On the side of a robot's wrist, a ring of screw heads and a grease plug lie in an open round recess. Coolant and swarf collect there. A cover is needed, 300 a year.

- The recess is Ø149 and 19 mm deep, in a painted iron casting.
- On its floor stand 14 cap screws M12 on Ø120, with heads Ø18 × 12 mm.
- The grease plug in the middle is flush with the floor.
- A tapped M6 hole for a set screw runs in through the casting's rim, 7 mm above the floor.
- The cover must not stand proud of the casting, because the wrist works close to machine walls.
- It carries no load beyond a knock, but the wrist turns over in every direction and the cover must stay in.
- Fitters take it off to let grease out, so it must come away without damage.
- Gear grease is sealed elsewhere.

I turn a shallow cup from aluminium bar. It is light, and at this number a pressing tool would not pay.

The cup is 148.88 mm across, so it drops into the Ø149 recess by hand. It rests on its rim on the floor. Inside it measures Ø142 × 13 mm deep, which clears the screw heads by 2 mm at the side and 1 mm above.

The top is 3 mm thick and the whole cup 16 mm high, so its face lies 3 mm below the casting's edge and is protected from knocks.

The 3.4 mm side wall is plain. A set screw through the casting's rim can press on it and hold the cap in any position, with no fixing holes in the visible face. The outside edges are chamfered 0.5 mm, and the top face is painted. The side stays bare, because a usual coat of about 0.06 mm would fill the gap there.

A plain face would give a fitter nothing to pull the cap out by: it is sunk 3 mm, and the gap of 0.06 mm round it is too narrow for a blade. So the top has an M5 thread through its middle. A button screw M5x8 closes the hole, and its 2.75 mm head stays below the casting's edge. With the set screw slackened, a longer M5 screw in its place draws the cap.

The model, in build123d:

```python
"""Cheek cap. Its open side looks down; the recess's floor is at z = 122 and the casting's edge at z = 141."""

import math
from dataclasses import dataclass, replace
from functools import cache
from build123d import *

STOCK = 3  # on machined faces of castings
PLAY = 0.04
SPIGOT_PLAY = 0.12
WIDE = SPIGOT_PLAY - PLAY  # onto a large milled bore that takes a bought unit
EDGE = 0.5
LEAD_IN = 0.8
BLIND_LEAD = 2  # on teeth and seats that meet out of sight
PITCH = {3: 0.5, 4: 0.7, 5: 0.8, 6: 1, 8: 1.25, 10: 1.5, 12: 1.75, 16: 2, 20: 2.5, 24: 3}
TAP_DRILL = {3: 2.5, 4: 3.3, 5: 4.2, 6: 5, 8: 6.8, 10: 8.5, 12: 10.2, 16: 14, 20: 17.5, 24: 21}
CLEARANCE = {3: 3.4, 4: 4.5, 5: 5.5, 6: 6.6, 8: 9, 10: 11, 12: 13.5, 16: 17.5, 20: 22}
HEAD = {3: 5.5, 4: 7, 5: 8.5, 6: 10, 8: 13, 10: 16, 12: 18, 16: 24, 20: 30}
KEYS = {15: (5, 5, 3), 22: (6, 6, 3.5), 35: (10, 8, 5)}  # DIN 6885-1: shaft: width, height, depth in the shaft
KEYS |= {34: (8, 5, 3), 55: (8, 5, 3)}  # the thin-walled tubes take the low key of DIN 6885-3
CHEEK_OUT = 141
CHEEK_RECESS = 149


def at(z):
    return Pos(0, 0, z)


def under(z):
    return Pos(0, 0, z) * Rot(180, 0, 0)


def spin(angle):
    return Rot(0, 0, angle)


def polar(r, angle, about=(0, 0)):
    return (about[0] + r * math.cos(math.radians(angle)), about[1] + r * math.sin(math.radians(angle)))


def ring(d, count, start=0):
    return [polar(d / 2, start + 360 * k / count) for k in range(count)]


HERE, CENTRE = Location(), [(0, 0)]
SIDE = Plane.XZ.location  # z toward -y


def outline(*corners):
    """A polygon; a third number rounds that corner."""
    with BuildSketch() as sketch:
        Polygon(*[c[:2] for c in corners], align=None)
        for x, y, radius in [c for c in corners if len(c) == 3]:
            fillet(sketch.vertices().sort_by_distance((x, y, 0))[0], radius)
    return sketch.sketch


def disc(d, *centres):
    with BuildSketch() as sketch:
        with Locations(*(centres or CENTRE)):
            Circle(d / 2)
    return sketch.sketch


def oblong(length, width, radius=0, centre=(0, 0), angle=0):
    with BuildSketch() as sketch:
        with Locations(centre):
            if radius == width / 2:
                SlotOverall(length, width, rotation=angle)
            elif radius:
                RectangleRounded(length, width, radius, rotation=angle)
            else:
                Rectangle(length, width, rotation=angle)
    return sketch.sketch


def prism(sketch, z0, z1, frame=HERE, mode=Mode.ADD):
    extrude(frame * at(min(z0, z1)) * sketch, abs(z1 - z0), dir=Plane(frame).z_dir, mode=mode)


def pocket(sketch, z0, z1, frame=HERE):
    prism(sketch, z0, z1, frame, Mode.SUBTRACT)


def turn(section, frame=HERE, mode=Mode.ADD):
    """A sketch of radius and height, revolved about the frame's z."""
    revolve(frame * SIDE * section, Axis.Z.located(frame), mode=mode)


def broken(profile, size=EDGE):
    """A (radius, z) profile, run anticlockwise, with its square outside corners chamfered."""
    points = []
    for before, corner, after in zip([profile[-1], *profile], profile, [*profile[1:], profile[0]]):
        a, b = Vector(corner) - Vector(before), Vector(after) - Vector(corner)
        if corner[0] and abs(a.dot(b)) < 1e-6 and a.cross(b).Z > 0 and min(a.length, b.length) > 3.2 * size:
            points += [(p.X, p.Y) for p in (Vector(corner) - a.normalized() * size, Vector(corner) + b.normalized() * size)]
        else:
            points.append(corner)
    return points


def stepped(start, outside, inside=(), edge=EDGE):
    """A turned profile from z = start: outside and inside are (diameter, up to z) steps."""
    def run(steps):
        heights = [start, *(z for _, z in steps)]
        return [(d / 2, z) for (d, top), foot in zip(steps, heights) for z in (foot, top)]

    out, bore = run(outside), run(inside or [(0, outside[-1][1])])
    return broken([bore[0], *out, *bore[:0:-1]], edge)


def mouth(frame, start, end):
    """The frame at the mouth of a cut from start to end, with z pointing out of it."""
    return frame * (at(start) if end < start else under(start))


@dataclass
class Holes:
    """Like holes from start to end along the frame's z."""

    frame: Location
    points: list
    d: float
    start: float
    end: float
    tap: int = 0
    thread: float = 0  # depth of the thread
    bore: tuple = ()  # counterbore: diameter, depth
    sink: float = 0  # diameter of a 90 degree countersink
    reamed: bool = False

    @property
    def depth(self):
        return abs(self.end - self.start)

    @property
    def mouths(self):
        return [mouth(self.frame * Pos(*p), self.start, self.end) for p in self.points]

    @property
    def threads(self):
        return [{"male": False, "d": self.tap, "pitch": PITCH[self.tap], "from": m.position, "to": (m * at(-self.thread)).position} for m in self.mouths if self.tap]

    @property
    def chamfered(self):
        return replace(self, sink=max(self.d, self.tap, *self.bore[:1]) + 2 * EDGE)

    def within(self, frame):
        return replace(self, frame=frame * self.frame)

    def room(self):
        r, wide = self.d / 2, (self.tap, self.thread) if self.tap else self.bore
        top = [(wide[0] / 2, 0), (wide[0] / 2, -wide[1]), (r, -wide[1])] if wide else [(r, 0)]
        if self.sink:
            top[:1] = [(self.sink / 2, 0), (top[0][0], top[0][0] - self.sink / 2)]
        with BuildPart() as room:
            turn(outline((0, 0), *top, (r, -self.depth), (0, -self.depth - r / math.tan(math.radians(59)))))
        return room.part.solid()


def drill(groups):
    rooms = [room.moved(place) for holes in groups for room in [holes.room()] for place in holes.mouths]
    if rooms:
        add(rooms, mode=Mode.SUBTRACT)


def tapped(frame, points, size, start, end, drilled=None):
    """Thread from start to end; the drill goes 2.5 pitches further, or to drilled."""
    beyond = end + math.copysign(2.5 * PITCH[size], end - start)
    return Holes(frame, points, TAP_DRILL[size], start, beyond if drilled is None else drilled, size, abs(end - start))


@dataclass
class Bolts:
    """Like screws along the frame's z: their heads bear at head, the tapped piece begins at joint, a counterbore opens at sunk."""

    frame: Location
    points: list
    size: int
    length: int
    head: float
    joint: float
    sunk: float = None
    standard: str = "ISO4762"

    @property
    def way(self):
        return math.copysign(1, self.joint - self.head)

    @property
    def places(self):
        return [mouth(self.frame * Pos(*p), self.head, self.joint) for p in self.points]

    @property
    def tapped(self):
        return tapped(self.frame, self.points, self.size, self.joint, self.head + self.way * (self.length + 1.6 * PITCH[self.size]))

    @property
    def clear(self):
        holes = Holes(self.frame, self.points, CLEARANCE[self.size], self.head, self.joint + self.way / 2)
        if self.sunk is not None:
            return replace(holes, start=self.sunk, bore=(HEAD[self.size] + (1 if self.size < 10 else 2), abs(self.sunk - self.head)))
        return replace(holes, sink=2.24 * self.size) if self.standard == "ISO10642" else holes

    def within(self, frame):
        return replace(self, frame=frame * self.frame)


@dataclass
class Seat:
    """A bore or face machined from start to end along the frame's z: round, or (length, width, corner radius)."""

    frame: Location
    size: object
    start: float
    end: float
    spigot: float = 0  # what stays standing in its middle
    core: float = None  # how far the cored hole goes past its floor; None where it isn't cored
    lead: bool = False
    chamfer: float = LEAD_IN

    @property
    def depth(self):
        return abs(self.end - self.start)

    @property
    def mouth(self):
        return mouth(self.frame, self.start, self.end)

    def room(self):
        with BuildPart() as room:
            if isinstance(self.size, tuple):
                prism(oblong(*self.size), -self.depth, 0, self.mouth)
            else:
                r, s = self.size / 2, self.spigot / 2
                rim = [(r, -self.chamfer), (r + self.chamfer, 0)] if self.lead and not s else [(r, 0)]
                nose = [(s - self.chamfer, 0), (s, -self.chamfer)] if self.lead and s else [(s, 0)]
                turn(outline((s, -self.depth), (r, -self.depth), *rim, *nose), self.mouth)
        return room.part.solid()


def boring(frame, d, start, end, core=-STOCK, lead=True):
    return Seat(frame, d, start, end, core=core, lead=lead)


def ring_step(frame, bore, level, way=1):
    """At the mouth of a bore, in a face that looks along way: it squeezes an O-ring of 2 mm cord by a fifth."""
    return Seat(frame, bore + 5, level, level - 1.6 * way)


def core(seats):
    """The cored holes of a casting, with stock left for its seats."""
    add([Solid.make_cylinder(s.size / 2 - STOCK, s.depth + s.core + STOCK + 2, Plane(s.mouth * under(STOCK + 2))) for s in seats if s.core is not None], mode=Mode.SUBTRACT)


@dataclass(frozen=True)
class Reducer:
    """A two-stage cycloidal reducer with its own main bearings; z runs from its back to its output face."""

    flange: float
    pilot: float
    carrier: float
    bore: float
    seat: float
    flange_top: float
    case_top: float
    output: float
    case_circle: tuple  # diameter, count, size, length
    output_circle: tuple
    web: float  # of the link, under the output screws' heads
    dowel_angle: float = 0

    @property
    def case_bolts(self):
        d, count, size, length = self.case_circle
        sunk = size < 10
        return Bolts(HERE, ring(d, count, 180 / count), size, length, self.flange_top - size * sunk, self.seat, self.flange_top if sunk else None)

    def output_bolts(self, sunk=None):
        d, count, size, length = self.output_circle
        return Bolts(HERE, ring(d, count, 180 / count), size, length, self.output + self.web, self.output, sunk)

    @property
    def dowel(self):
        return spin(self.dowel_angle) * Pos(self.output_circle[0] / 2 + 2, 0, self.output)

    @property
    def face_ring(self):
        """Bore of the O-ring in the output face."""
        return self.output_circle[0] - 2 * self.output_circle[2] - 8

    def seats(self, frame, rim, core=6):
        """Room for the flange, a step for the O-ring and the pilot bore."""
        return [boring(frame, self.flange + 3, rim, self.seat, lead=False), boring(frame, self.pilot + WIDE, self.seat, -1, core, False), ring_step(frame, self.pilot, self.seat)]

    def carrier_seat(self, frame, depth):
        return boring(frame, self.carrier + WIDE, self.output - depth, self.output)


ROLL_REDUCER = Reducer(221, 186, 168, 70, 14, 34, 55, 64, (204, 16, 8, 55), (120, 14, 12, 35), 14)
BEND_REDUCER = replace(ROLL_REDUCER, seat=22, flange_top=46, case_top=54, case_circle=(204, 16, 8, 30), dowel_angle=180)
DRIVE_5 = at(44)  # in the wrist
UPWARD = Rot(0, 90, 0)
CHEEK_FLOOR = DRIVE_5.position.Z + BEND_REDUCER.output_bolts().head
PRESSURE, BACKLASH, WRIST_BACKLASH = math.radians(20), 0.07, 0.045  # backlash of each gear, in modules


def half_tooth(r, module, teeth, backlash):
    """Half the angle that an involute tooth spans at radius r."""
    base = module * teeth / 2 * math.cos(PRESSURE)
    roll = math.acos(min(base / r, 1))
    return (math.pi / 2 - backlash) / teeth + math.tan(PRESSURE) - PRESSURE - math.tan(roll) + roll


def tip_d(module, teeth):
    return module * (teeth + 2)


@cache
def toothed(module, teeth, backlash):
    """The outline that a hob leaves, with a tooth on +x: involute flanks over rolled root fillets."""
    pitch, corner = module * teeth / 2, 0.3 * module
    deep = 1.25 * module - corner
    aside = module * (math.pi / 4 - backlash / 2) + deep * math.tan(PRESSURE) + corner / math.cos(PRESSURE)
    root = []
    for lean in (0, 25, 45, 60, 70):
        along, reach = deep * math.tan(math.radians(lean)), 1 + corner * math.cos(math.radians(lean)) / deep
        x, y = pitch - deep * reach, -along * reach
        root.append((math.hypot(x, y), math.atan2(y, x) + (aside + along) / pitch))
    radii = [root[-1][0] + (pitch + module - root[-1][0]) * share for share in (0.2, 0.45, 0.7, 1)]
    flank = root + [(r, half_tooth(r, module, teeth, backlash)) for r in radii]
    edges = []
    for k in range(teeth):
        rise, fall, following = ([polar(r, 360 * n / teeth + side * math.degrees(a)) for r, a in flank] for n, side in ((k, -1), (k, 1), (k + 1, -1)))
        edges += [Edge.make_spline([Vector(p) for p in rise]), Edge.make_line(rise[-1], fall[-1]), Edge.make_spline([Vector(p) for p in fall[::-1]]), Edge.make_line(fall[0], following[0])]
    return Face(Wire(edges))


def keyway_top(shaft):
    _, height, depth = KEYS[shaft]
    return shaft / 2 + height - depth + 0.3


def keyway(shaft, z0, z1, angle=0):
    pocket(oblong(keyway_top(shaft), KEYS[shaft][0], centre=(keyway_top(shaft) / 2, 0)), z0, z1, spin(angle))


def key_frame(shaft, z, angle=0):
    """The floor of a keyseat, at that angle from the shaft's +x side."""
    return spin(angle) * Pos(shaft / 2 - KEYS[shaft][2], 0, z) * UPWARD


def key_outline(shaft, length, play=0):
    width = KEYS[shaft][0] - play
    return oblong(length - 4 * play, width, width / 2)


@dataclass
class Turned:
    """A turned piece: its profile, and what is cut into it afterwards."""

    profile: list
    holes: list = ()
    grooves: list = ()  # for circlips and set screws: diameter, from, to
    keyseats: list = ()  # shaft, middle, length, angle
    keyed: int = 0  # the bore that has a keyway
    keyways: tuple = (0,)  # angles
    spur: tuple = ()  # module, teeth, from, to
    backlash: float = BACKLASH
    chamfered: bool = False  # its teeth keep the blank's chamfers
    mitre: tuple = ()  # module, teeth, face


def mitre_point(mitre, height, across=0, inner=False):
    """On the back cone of a mitre gear whose apex is the origin, height above the pitch cone; or on its front cone."""
    module, teeth, face = mitre
    r = module * teeth / 2
    return Vector(r + height / math.sqrt(2), across, height / math.sqrt(2) - r) * (1 - inner * face / (r * math.sqrt(2)))


def mitre_gap(mitre):
    """One side of a tooth gap on the back cone as (height, across): a round root, then Tredgold's involute."""
    module, teeth = mitre[0], mitre[1] * math.sqrt(2)
    pitch = module * teeth / 2
    flank = [(r * math.cos(a) - pitch, r * math.sin(a)) for h in (-0.7, -0.35, 0, 0.4, 0.8, 1.2) for r in [pitch + h * module] for a in [math.pi / teeth - half_tooth(r, module, teeth, WRIST_BACKLASH)]]
    round_r = 0.52 * module
    return [(-1.3 * module + round_r * (1 - math.cos(a)), round_r * math.sin(a)) for a in map(math.radians, (0, 25, 50, 75))] + flank


def mitre_gap_line(mitre):
    side = mitre_gap(mitre)
    return Edge.make_spline([mitre_point(mitre, h, -a) for h, a in side[:0:-1]] + [mitre_point(mitre, h, a) for h, a in side])


def mitre_gaps(mitre):
    line = mitre_gap_line(mitre)
    section = Wire([line, Edge.make_line(line @ 1, line @ 0)])
    gap = Solid.make_loft([section.transform_geometry(Matrix([[s, 0, 0, 0], [0, s, 0, 0], [0, 0, s, 0]])) for s in (0.68, 1.06)], ruled=True)
    return [gap.moved(spin((k + 0.5) * 360 / mitre[1])) for k in range(mitre[1])]


CAP_DRAW = tapped(HERE, CENTRE, 5, CHEEK_OUT - 3, CHEEK_OUT - 7)  # right through the top, to draw the cap by; a button screw M5x8 closes it
CHEEK_CAP = Turned(stepped(CHEEK_FLOOR, [(CHEEK_RECESS - SPIGOT_PLAY, CHEEK_OUT - 3)], [(CHEEK_RECESS - 7, CHEEK_OUT - 6), (0, CHEEK_OUT - 3)]), [CAP_DRAW])
piece = CHEEK_CAP

low, high = (pick(z for _, z in piece.profile) for pick in (min, max))
with BuildPart() as part:
    rim = tip_d(*piece.spur[:2]) / 2 - 2.4 * piece.spur[0] if piece.spur else math.inf
    turn(outline(*piece.profile))
    for d, z0, z1 in piece.grooves:
        turn(outline((d / 2, z0), (d, z0), (d, z1), (d / 2, z1)), mode=Mode.SUBTRACT)
    for shaft, z, length, angle in piece.keyseats:
        pocket(key_outline(shaft, length), 0, 10, key_frame(shaft, z, angle))
    for angle in piece.keyways if piece.keyed else ():
        keyway(piece.keyed, low, high, angle)
    drill(piece.holes)
    if piece.spur:
        prism(disc(2 * rim), low, high, mode=Mode.INTERSECT)
        prism(Face(toothed(*piece.spur[:2], piece.backlash).outer_wire(), [Wire.make_circle(rim - 1)]), *piece.spur[2:])
    if piece.chamfered:
        r = tip_d(*piece.spur[:2]) / 2
        for z, way in zip(piece.spur[2:], (1, -1)):
            turn(outline((r - BLIND_LEAD - 1, z - way), (r + 1, z - way), (r + 1, z + way * (BLIND_LEAD + 1))), mode=Mode.SUBTRACT)
    if piece.mitre:
        add(mitre_gaps(piece.mitre), mode=Mode.SUBTRACT)

result = part.part
```
